- Purpose: hold six photo-eyes in a row beside a fruit tray, one looking along each lane, to see that every lane's fruit has been lifted.
- Datum: the inner edge of the track's top face, at the tray's middle. x runs along the track, y away from the tray, z up.
- Track face: 38 mm wide, flat to y = 30 and rounded off beyond, with two M6 threads at x = ±60, y = 18.
- A plastic strip, 174 long, 32 wide and 6 thick, lies on top of this part from y = 0 and shares those screws.
- Eyes: M12 x 1 barrels, 65 mm long, one lock nut each (17 across flats). Axes at z = 35, x = ±44, ±101 and ±158; front faces at y = 12.
- Lifted fruit sweeps over at z = 98.
- Juice and wet cleaning.
- 20 a year.

Six sensors in line, above a flat track: that is an angle. I cut it from 3 mm stainless 304, which juice won't rust, and fold it once. It is 426 mm long, so the outer eyes at 158 have 55 mm of bar beyond them.

The foot reaches 44 mm out. Inside the bend that leaves 38 mm of flat, enough for the 32 mm strip to lie down without riding up the radius. Two 6.6 mm holes take the shared screws.

The upright is 51 mm high: 35 to the sensor axes and 16 above, which leaves 10 mm of metal over each hole. It stays 47 mm below the passing fruit. The holes are tapped M12 x 1, so each eye screws in to its depth and a single nut behind locks it.

CAD program (OpenSCAD, mm):

```openscad
// Eye bar.

$fn = 96;

SHEET = 3;
SWITCH_D = 12;
GROUP_X = 101;
COLUMN_PITCH = 57;
TRAY = [426, 590, 18];
TRACK_Y = 300;
TRACK_TOP = 895;
TRACK_NUT_Y = 318;
EYE_Z = 930;
EYE_BAR_W = 44;
STRIP_SCREW = 60;
CLEAR_6 = 6.6;  // ISO 273 medium clearance hole
BOTH = [-1, 1];
eps = 0.01;

LANES = [for (side = BOTH, k = [-1, 0, 1]) side * GROUP_X + k * COLUMN_PITCH];

// Hole along +z from the origin, open at both ends.
module drill(d, depth) {
    translate([0, 0, -eps])
        cylinder(d = d, h = depth + 2 * eps);
}

// Rectangle with its lower right corner rounded.
module bend(w, h, r) {
    hull() {
        square([w - r, h]);
        translate([0, r]) square([w, h - r]);
        translate([w - r, r]) circle(r);
    }
}

// Angle of sheet thickness t, with a square bend of inside radius t.
module folded(w, h, t, span) {
    rotate([90, 0, 90])
        linear_extrude(span, center = true)
            difference() {
                bend(w, h, 2 * t);
                translate([-eps, t]) bend(w - t + eps, h - t + eps, t);
            }
}

difference() {
    folded(EYE_BAR_W, EYE_Z - TRACK_TOP + 16, SHEET, TRAY[0]);

    for (k = BOTH)
        translate([k * STRIP_SCREW, TRACK_NUT_Y - TRACK_Y, 0])
            drill(CLEAR_6, SHEET);

    for (x = LANES)
        translate([x, EYE_BAR_W, EYE_Z - TRACK_TOP])
            rotate([90, 0, 0])
                drill(SWITCH_D, SHEET);  // M12 x 1
}
```
